- Keeps spray out of a drone's body where two legs and a battery socket pass through the belly; one for each side.
- It lies between the belly's floor and a plate 7.6 mm above, from which four M4 screw heads stand down 2.2 mm, at (87, ±49) and (125, ±87).
- Datum: the drone's middle, x outboard, y fore and aft.
- Leg openings: centred at (113.6, ±60). Corners from each centre: (−25.5, ±8), (−9, ±23), (13, ±23), (19.5, ±7), rounded 3 mm.
- Socket: 17 × 34 mm, corners 2 mm, at (98, 0).
- Keep clear of 6.8 mm screw bosses at (76, ±32) and (139, ±32), and of a 20 mm cable seal at (130, 18).
- The thin floor is held by those four screws: keep the push near 100 N.
- The gap varies with moulding and assembly.
- 2,000 a year.

One piece round all three openings leaves no joints to leak. It has to follow an uneven gap yet push the belly down only gently, so I choose soft EPDM foam, about 15 kPa at a quarter's squeeze. A steel-rule die cuts it from adhesive-backed sheet.

The foam is 12 mm thick and closes to 7.6 mm, a squeeze of 37 %. A gap a millimetre too wide still leaves it squeezed by more than a quarter. Its net area is about 5,400 mm², so 15 kPa gives 81 N. The push grows at least in step with the squeeze, so 37 % brings it to about 120 N, a fifth more than the floor should take. Before the part is made, the foam must change to a softer grade, picked by its pressure at the full squeeze: about 18 kPa at 37 %, which gives about 97 N.

The inner edge at x = 80 just passes the bosses. The outer edge steps in to x = 117 beside the socket, which clears the cable seal. At least 5 mm of foam remains round every opening. The outline is the same fore and aft, so a half turn fits it to the other side.

The part in CadQuery (millimetres):

```python
"""Belly gasket. Soft EPDM foam (15 kPa at 25 %), squeezed by over a third between the belly and the lower plate round two legs' windows and a pack's socket"""

from math import radians, tan
import cadquery as cq

ARM_Z = 465
PLATE_T = 3
DECK_GAP = 56
LOWER_Z = ARM_Z - DECK_GAP / 2 - PLATE_T
POWER_X = 98
POWER_W = 17
POWER_L = 34
BELLY_GASKET, BELLY_GASKET_T = [(80, 91), (126, 91), (142, 75), (142, 44), (130, 30), (117, 27)], 12  # one half's corners
LEG_WINDOW = [(-25.5, 8), (-9, 23), (13, 23), (19.5, 7)]  # one half, from the leg's top
PAD_R = 3
SKID_X = 271
FOAM_D = 48
SKID_Z = FOAM_D / 2
SPLAY = 21
LEG_Y = 60


def both_sides(half):
    return [*half, *((x, -y) for x, y in reversed(half))]


def outline(points, r):
    return cq.Workplane("XY").polyline(points).close().extrude(BELLY_GASKET_T).edges("|Z").fillet(r)


def leg_window(j):
    top = SKID_X - (LOWER_Z - SKID_Z) * tan(radians(SPLAY))
    return [(top + x, j * LEG_Y + y) for x, y in both_sides(LEG_WINDOW)]


socket = (
    cq.Workplane("XY")
    .center(POWER_X, 0)
    .rect(POWER_W, POWER_L)
    .extrude(BELLY_GASKET_T)
    .edges("|Z")
    .fillet(2)
)

result = outline(both_sides(BELLY_GASKET), PAD_R)
for j in (-1, 1):
    result = result.cut(outline(leg_window(j), PAD_R))
result = result.cut(socket)
```
